We need a carrier for the grease divider and the pressure manifold. It bolts to the side of a lubrication pump's bracket on trailers and excavators.

All positions start at the lower of two M8 bolts in the bracket's flat, upright side face. "Out" is square to that face and "forward" is away from the machine.

- Bracket: M8 bolts at 0 and 194 mm up.
- Divider: flat back 38 mm forward of the bolts, with four M6 bolts at 76.5 and 117.5 mm out, 145.9 and 240.1 mm up.
- Manifold: back in the same plane, with M6 bolts at 119 mm out, 52 mm down, and at 83 mm out, 2 mm down.

Both units with their fittings weigh about 5 kg, centred 97 mm out. Stiff tubes run to them, so they mustn't swing on rough ground. Expect mud, washing and -20 to 60 °C. We build 2,000 a year.

Two mounting planes stand at right angles, so one folded sheet joins them without a weld. I use 5 mm S235, laser-cut, bent and powder-coated against mud and washing.

The flange on the bracket is 251 mm tall. One g forward on the load gives 5 x 9.81 x 97 mm = 4.8 N m. Over a section of 251 x 5 mm that is about 4.5 MPa, so shocks on rough ground leave a wide margin and the tubes see little movement.

The outer strip is 61 mm wide. It rises 36 mm above the flange to reach the divider's upper bolts and runs down past the flange to the manifold's lower one. A foot is folded forward at its lower end.

The inside bend radius is 6 mm, more than the sheet's thickness, so the outer skin doesn't crack. The nearest hole's edge stays 11.5 mm from a bend and keeps its shape. Holes of 9 mm for M8 and 7 mm for M6 take up folding error.

The model, in build123d:

```python
"""Wing. Out is -X, forward is Y and up is Z; the lower M8 bolt, from which the brief measures, meets the bracket's side face at (-76, -58, 78)."""

from math import radians, tan
from build123d import *

X, Y, Z = Vector(1, 0, 0), Vector(0, 1, 0), Vector(0, 0, 1)
ADD, CUT = Mode.ADD, Mode.SUBTRACT
PLATE, BEND_R = 5, 6
BACK_HALF = 65
SIDE_OUT = BACK_HALF + BEND_R + PLATE
WING_BOLTS = [(-58, 272), (-58, 78)]
WING_Y, WING_EDGE, WING_STEP, WING_PEAK, WING_TOP, WING_BOTTOM = -20, -205, -144, 332, 296, 45
WING_FLANGE_Y, FOOT_Y = -76, 38
SPARE_HOLES = [(-194, 185), (-158, 185)]
DIVIDER_X = -173
DIVIDER_Z = 271
SECTION = 23.4
BOLT_X = 20.5
BOLT_IN = 12
MANIFOLD_AT = (-203, WING_Y, 17)
MANIFOLD_BOLTS = [(8, 9), (44, 59)]


def facing(origin, way, across=None):
    return Plane(origin=origin, x_dir=across, z_dir=way)


def outline(points, plane=Plane.XY):
    """A closed face; a third number rounds that corner."""
    face = Face(Wire.make_polygon([p[:2] for p in points]))
    for x, y, *radius in points:
        if radius:
            face = face.fillet_2d(radius[0], [face.vertices().sort_by_distance((x, y, 0))[0]])
    return plane * face


def revolved(points):
    return Solid.revolve(outline(points, Plane.XZ), 360, Axis.Z)


def prism(face, way, mode=ADD):
    add(Solid.extrude(face, way), mode=mode)


def hole(at, along, d, depth, flat=False):
    """Depth is that of the full diameter."""
    return {"at": Vector(at), "along": Vector(along).normalized(), "d": d, "depth": depth, "angle": 180 if flat else 118}


def point_of(h):
    return h["d"] / 2 * tan(radians(90 - h["angle"] / 2))


def drill(holes):
    cuts = []
    for h in holes:
        plane, r, lead = facing(h["at"], h["along"]), h["d"] / 2, -2 * ("slanted" in h)
        mouth = [(h["thread"][0] / 2, 0), (h["thread"][0] / 2, h["length"]), (r, h["length"])] if "thread" in h else [(r, lead)]
        cuts.append(plane * revolved([(0, lead), *mouth, (r, h["depth"]), (0, h["depth"] + point_of(h))]))
        if "countersink" in h:
            cuts.append(plane * revolved([(0, 0), (h["countersink"] / 2, 0), (0, h["countersink"] / 2)]))
    add(cuts, mode=CUT)


STACK_HALF = 1.5 * SECTION
DIVIDER_BOLTS = [(DIVIDER_X + sx * BOLT_X, DIVIDER_Z + sz * (STACK_HALF + BOLT_IN)) for sz in (1, -1) for sx in (-1, 1)]
WING_HOLES = DIVIDER_BOLTS + SPARE_HOLES + [(MANIFOLD_AT[0] + x, MANIFOLD_AT[2] + z) for x, z in MANIFOLD_BOLTS]
WING_ROOT = -SIDE_OUT - PLATE - BEND_R
WING_UPPER = [(WING_STEP + 6, WING_TOP, 5), (WING_STEP, WING_PEAK, 5), (WING_EDGE, WING_PEAK, 5)]

outer, back = BEND_R + PLATE, WING_Y - PLATE
with BuildPart() as wing:
    prism(outline([(WING_EDGE, outer), (WING_STEP, outer), (WING_STEP, WING_BOTTOM, 5), (WING_ROOT, WING_BOTTOM), (WING_ROOT, WING_TOP), *WING_UPPER],
                  Plane.XZ.offset(-WING_Y)), -Y * PLATE)
    prism(outline([(WING_ROOT - 1, WING_Y), (WING_ROOT - 1, back), (-SIDE_OUT - PLATE, back, BEND_R), (-SIDE_OUT - PLATE, WING_FLANGE_Y), (-SIDE_OUT, WING_FLANGE_Y),
                   (-SIDE_OUT, WING_Y, outer)], Plane.XY.offset(WING_BOTTOM)), Z * (WING_TOP - WING_BOTTOM))
    prism(outline([(back, outer + 1), (back, 0, outer), (FOOT_Y, 0), (FOOT_Y, PLATE), (WING_Y, PLATE, BEND_R), (WING_Y, outer + 1)],
                  Plane.YZ.offset(WING_EDGE)), X * (WING_STEP - WING_EDGE))
    fillet(wing.edges().filter_by(Axis.Z).group_by(Axis.Y)[-1] + wing.edges().filter_by(Axis.X).group_by(Axis.Y)[0], 5)
    drill([hole((x, WING_Y, z), -Y, 7, PLATE) for x, z in WING_HOLES])
    drill([hole((-SIDE_OUT, y, z), -X, 9, PLATE) for y, z in WING_BOLTS])

result = wing.part
```
